The stator core of an eight-pole servo motor is a stack of like sheets, 110 mm long. Design the sheet.

- Twelve coils, each spanning three slots, with one coil side to a slot: 17 turns of three 0.85 mm wires, in a 0.25 mm liner. The wires enter from the bore.
- Rotor: 86.8 mm across; leave 0.6 mm of running gap. The flux density in the gap is about 0.86 T under a 38° magnet.
- Housing: a 126 mm aluminium bore, heated and dropped over the stack. It must still grip when 100 K warmer, which costs 0.144 mm of fit, and tolerances cost 0.04 mm more.
- Field frequency: 213 Hz at the rated 3,200 rpm, and up to 333 Hz in short moves.
- The stack is lined up on three pins from outside. The sheets carry a baking varnish, which insulates them and bonds the stack.
- 1,320,000 sheets a year.

Twelve coils with one side to a slot make 24 slots. The teeth are 5.8 mm wide with parallel flanks, so the flux density stays even along them: 11.5 mm of slot pitch × 0.86 T / 5.8 mm gives 1.7 T. The yoke behind the slots is 7.5 mm and carries about the same.

That leaves roughly 75 mm² per slot for 29 mm² of bare copper, with room for enamel, liner and wedge. The slot mouth is 2.5 mm wide, so the wires pass while the tooth tips still spread the flux.

The bore is 88 mm for the running gap. The outside is 126.22 mm, so that 0.036 mm of interference is left when hot.

M400-50A, 0.5 mm thick, limits eddy currents and stamps well in a progressive die, which this volume pays for. Its loss is still felt: it lowers the motor's lasting torque from 12 Nm at standstill to about 7 Nm at 213 Hz, and higher frequencies are for short moves only. Three notches of 1.5 mm radius take the stacking pins. They lie behind teeth, where the iron is deepest.

The model, in CadQuery:

```python
"""Stator lamination."""

from math import cos, radians, sin, tan
import cadquery as cq

SHEET_T = 0.5
STATOR_D, STATOR_BORE = 126, 88
SHRINK_FIT = 0.22
SLOTS, TOOTH_W, SLOT_MOUTH, SLOT_LIP, SLOT_TOP, SLOT_FLOOR = 24, 5.8, 2.5, 44.8, 45.6, 55.6  # the last three from the axis
SLOT_PITCH = 360 / SLOTS


def polar(r, angle):
    return r * cos(radians(angle)), r * sin(radians(angle))


def three(circle, start):
    return [polar(circle / 2, start + 120 * k) for k in range(3)]


def lean(height, degrees):
    return height * tan(radians(degrees))


def across(half):
    """The points of an outline that is symmetric about its X axis."""
    return half + [(u, -v) for u, v in half[::-1]]


def slot_half(u):
    """Half the slot's width at u from the axis; the teeth have parallel flanks."""
    return lean(u, SLOT_PITCH / 2) - TOOTH_W / 2 / cos(radians(SLOT_PITCH / 2))


def slot_points():
    return across([(STATOR_BORE / 2 - 1, SLOT_MOUTH / 2), (SLOT_LIP, SLOT_MOUTH / 2), (SLOT_TOP, slot_half(SLOT_TOP)), (SLOT_FLOOR, slot_half(SLOT_FLOOR))])


STACKING_NOTCHES, NOTCH_R = three(STATOR_D, 90), 1.5  # for the stacking pins

slot = (
    cq.Workplane("XY")
    .polyline(slot_points())
    .close()
    .extrude(SHEET_T)
    .edges("|Z")
    .edges(">X")
    .fillet(1.2)
    .edges("|Z")
    .filter(lambda e: SLOT_LIP - 0.1 < e.Center().x < SLOT_TOP + 0.1)
    .fillet(0.3)
)

slots = (
    cq.Workplane("XY")
    .polarArray(0, SLOT_PITCH / 2, 360, SLOTS)
    .eachpoint(lambda loc: slot.val().moved(loc))
)

notches = cq.Workplane("XY").pushPoints(STACKING_NOTCHES).circle(NOTCH_R).extrude(SHEET_T)

result = (
    cq.Workplane("XY")
    .circle((STATOR_D + SHRINK_FIT) / 2)
    .circle(STATOR_BORE / 2)
    .extrude(SHEET_T)
    .cut(slots)
    .cut(notches)
)
```
